- Datum: its lower end face, heights upward.
- Sits on a small motor's shaft and drives the rotor gear of a toy quadcopter.
- Shaft: 1 mm, with six fine ridges 1.07 mm across; it ends at 0 and comes from the motor above, whose front bearing starts at 4.3.
- Gear: acetal, 56 teeth, module 0.3, 20 degrees, tip radius 8.76 mm, root radius 8.025 mm, from 0.7 to 3.1. Centres 9.9 mm apart.
- Wanted ratio: 6.22.
- Assembly: motor and pinion are lowered together into mesh with the gear already in place, unseen.
- Passes a 5.6 mm hole on the way.
- Peak torque 1.3 N mm, up to 34,000 rpm; damp air, no grease.
- Yearly need: 1,200,000.

A ratio of 6.22 to 56 teeth means 9 teeth, few enough for a standard cutter shape to undercut the roots. A profile shift of 0.4 thickens them and leaves 0.55 mm of wall between root and bore. I mould it in PA6: it is tough at that thin wall, and it runs better against acetal than acetal on itself.

The bore is 0.97 mm, so the shaft's ridges bite in. The tooth force is 1.3 / 1.35, just under 1 N, and spreads over the gear's whole 2.4 mm width, as the pinion is 3.5 mm long and overlaps it at both ends.

The blind assembly decides the lower end. Over the first 0.5 mm the teeth shrink to 0.64 of their size, a tip radius of 1.12 mm. The gap beside the gear is 9.9 - 8.76 = 1.14 mm, so the nose enters clear and then turns the teeth into line.

The model, in FreeCAD:

```python
"""Pinion."""

import math
import FreeCAD as App
import Part
from FreeCAD import Vector

MODULE = 0.3
PINION_TEETH = 9
PINION_SHIFT = 0.4
PINION_THINNING = 0.02
PINION_DEPTHS = (0.95, 1.45)
PINION_H = 3.5
PINION_BORE = 0.97
PINION_NOSE, PINION_NOSE_SCALE = 0.5, 0.64  # the teeth run out to a nose that enters clear of the gear's


def turned(angle, u, v, z=0):
    """The point u, v turned by that angle about the pinion's axis."""
    a = math.radians(angle)
    return Vector(u * math.cos(a) - v * math.sin(a), u * math.sin(a) + v * math.cos(a), z)


def involute_teeth(count, shift, thinning, addendum, dedendum, z=0, scale=1):
    """A 20 degree spur gear's outline at the height z, with one tooth on +x: six edges a tooth, in order."""
    pitch, pressure = MODULE * count / 2, math.radians(20)
    base, root, tip = pitch * math.cos(pressure), pitch - MODULE * (dedendum - shift), pitch + MODULE * (addendum + shift)
    involute = lambda r: math.tan(math.acos(base / r)) - math.acos(base / r)
    thick = MODULE * (math.pi / 2 + 2 * shift * math.tan(pressure)) - thinning
    half = lambda r: math.degrees(thick / (2 * pitch) + involute(pitch) - involute(max(r, base)))
    at = lambda r, side, tooth=0: turned(360 * tooth / count + side * half(r), r * scale, 0, z)
    middle = (base + tip) / 2
    edges = []
    for k in range(count):
        edges += [
            Part.LineSegment(at(root, -1, k), at(base, -1, k)).toShape(),
            Part.Arc(at(base, -1, k), at(middle, -1, k), at(tip, -1, k)).toShape(),
            Part.LineSegment(at(tip, -1, k), at(tip, 1, k)).toShape(),
            Part.Arc(at(tip, 1, k), at(middle, 1, k), at(base, 1, k)).toShape(),
            Part.LineSegment(at(base, 1, k), at(root, 1, k)).toShape(),
            Part.LineSegment(at(root, 1, k), at(root, -1, (k + 1) % count)).toShape(),
        ]
    return edges


gear = (PINION_TEETH, PINION_SHIFT, PINION_THINNING, *PINION_DEPTHS)
nose = involute_teeth(*gear, 0, PINION_NOSE_SCALE)
teeth = involute_teeth(*gear, PINION_NOSE)
top = involute_teeth(*gear, PINION_H)

faces = [Part.Face(Part.Wire(nose)), Part.Face(Part.Wire(top))]
for i, (low, mid, high) in enumerate(zip(nose, teeth, top)):
    if i % 6 in (0, 4):
        # the radial feet of the flanks stay in one plane from the nose to the top
        a, b = [v.Point for v in low.Vertexes]
        c, d = [v.Point for v in mid.Vertexes]
        e, f = [v.Point for v in high.Vertexes]
        faces.append(Part.Face(Part.makePolygon([a, b, d, f, e, c, a])))
    else:
        faces.append(Part.makeRuledSurface(low, mid))
        faces.append(mid.extrude(Vector(0, 0, PINION_H - PINION_NOSE)))

pinion = Part.makeSolid(Part.makeShell(faces))
pinion = pinion.cut(Part.makeCylinder(PINION_BORE / 2, PINION_H))
rim = [
    e for e in pinion.Edges
    if isinstance(e.Curve, Part.Circle)
    and abs(e.Curve.Radius - PINION_BORE / 2) < 1e-4
    and e.BoundBox.ZMin > PINION_H - 0.01
    and e.Curve.Center.distanceToPoint(Vector(0, 0, PINION_H)) < 1e-4
]
pinion = pinion.makeChamfer(0.15, rim)

result = pinion
Part.show(result)
```
